- First link of a robot arm: joins the shoulder's roll drive to the neck of the next joint.
- Datum: the drive's output face, z = 0. The neck's face is at z = 57, on the same axis.
- Drive face: four M6 threads on a 63 mm circle, 40 mm centring bore, 2.5 deep, 6 mm dowel hole, 5 deep, on the same circle midway between two threads. Cable exit 12 mm in the middle.
- Neck: 104 mm across; four 4.3 mm holes on a 40 × 70 rectangle, whose screws reach 14 mm past its face; two 5.5 mm locating holes, 3 deep, 90 apart on the short side's direction. The long side runs parallel to the line from the axis to the drive's dowel hole.
- A cover band, 14 wide with a 101.3 bore, starts at z = 1.
- Loads: 38 Nm twist at peak, about 42 Nm bending with the arm stretched level. Outdoors.
- A 4.8 mm cable bundle passes through and twists.
- 20 a year.

With 57 mm between two bolted faces, this link is nearly all fastening. Its two ends have different screw patterns and it must stay hollow for the cable, so I have it sintered in PA12 in one piece.

A 7 mm web closes the drive end and takes the M6 screws. The 42 Nm of bending pulls each screw with about 42 / (2 × 0.0445) = 470 N. A 39.7 mm pilot and a 5.7 mm peg, both printed on, locate the web. The cable hole flares inward, so the twisting bundle meets no edge.

The wall is 5 mm, and 3.5 mm under the band's 101 mm seat. There 42 Nm on 25,000 mm³ is under 2 MPa. Four ribs run from the web to the far end and carry 3.1 mm pilot holes there, 16 deep, so the neck screws pull on the web and not just on the wall. Two 5 mm pegs set the angle.

The model, in CadQuery:

```python
"""Shoulder tube."""

import math
import cadquery as cq

A1_FACE = 169
A2_X = 328
REBATE_D = 101
SHOULDER_BAND = (106, 14)
PILOT_PLAY = 0.3
PEG_D = 5
SPIGOT = 2

# output face of the large gear
OUT_R, OUT_M = 31.5, 6
CENTRE_D = 40
WEB = 7
TUBE_BORE = 12

# elbow
NECK, R, WALL = 102, 52, 4
SCREWS = (40, 70)
PILOT, BOSS = 3.1, 16


def corners(width, height):
    return [(sx * width / 2, sy * height / 2) for sx, sy in ((1, 1), (-1, 1), (-1, -1), (1, -1))]


def both_sides(points):
    return [(side * x, y) for side in (1, -1) for x, y in points]


def turned(points):
    """Revolves an outline of (radius, height) about the Z axis."""
    return cq.Workplane("XZ").polyline(points).close().revolve(360, (0, 0, 0), (0, 1, 0))


length, step = A2_X - NECK - A1_FACE, 1 + SHOULDER_BAND[1]
pegs = both_sides([(R - 7, 0)])

tube = turned([(0, 0), (REBATE_D / 2 - 0.6, 0), (REBATE_D / 2, 0.6), (REBATE_D / 2, step), (R, step), (R, length - 7), (R - 0.5, length - 6.5), (R, length - 6),
               (R, length - 0.6), (R - 0.6, length), (R - 5, length), (R - 5, WEB), (0, WEB)])

# ribs that end in the screw bosses and pegs
inside = cq.Workplane("XY", origin=(0, 0, WEB))
for x, y in corners(*SCREWS):
    rib = inside.moveTo(x * 1.05, y * 1.05).slot2D(5 + 9, 9, math.degrees(math.atan2(y, x))).extrude(length - WEB)
    tube = tube.union(rib)
tube = tube.union(inside.pushPoints(pegs).circle(4.5).extrude(length - WEB))

# Pilot, dowel peg, bolt holes and cable hole for a gear's output face
r = (CENTRE_D - PILOT_PLAY) / 2
tube = (
    tube
    .union(turned([(0, 0), (r, 0), (r, 0.5 - SPIGOT), (r - 0.5, -SPIGOT), (0, -SPIGOT)]))
    .union(cq.Workplane("XY").center(0, OUT_R).circle((OUT_M - PILOT_PLAY) / 2).extrude(-4))
    .cut(cq.Workplane("XY").polarArray(OUT_R, 45, 360, 4).circle(OUT_M * 1.1 / 2).extrude(WEB))
    .cut(turned([(0, -SPIGOT), (TUBE_BORE / 2, -SPIGOT), (TUBE_BORE / 2, 0), (TUBE_BORE / 2 + WEB * 0.8, WEB), (0, WEB)]))
)

# The end that takes a neck: a ring with pilot holes and two locating pegs
end = cq.Workplane("XY", origin=(0, 0, length))
depth = R - WALL - 1.5
tube = (
    tube
    .cut(end.pushPoints(corners(*SCREWS)).circle(PILOT / 2).extrude(-BOSS))
    .union(end.pushPoints(pegs).circle(PEG_D / 2).extrude(2.5))
    .cut(end.center(0, -depth / 2).rect(14, depth).extrude(-BOSS))
)

result = tube
```
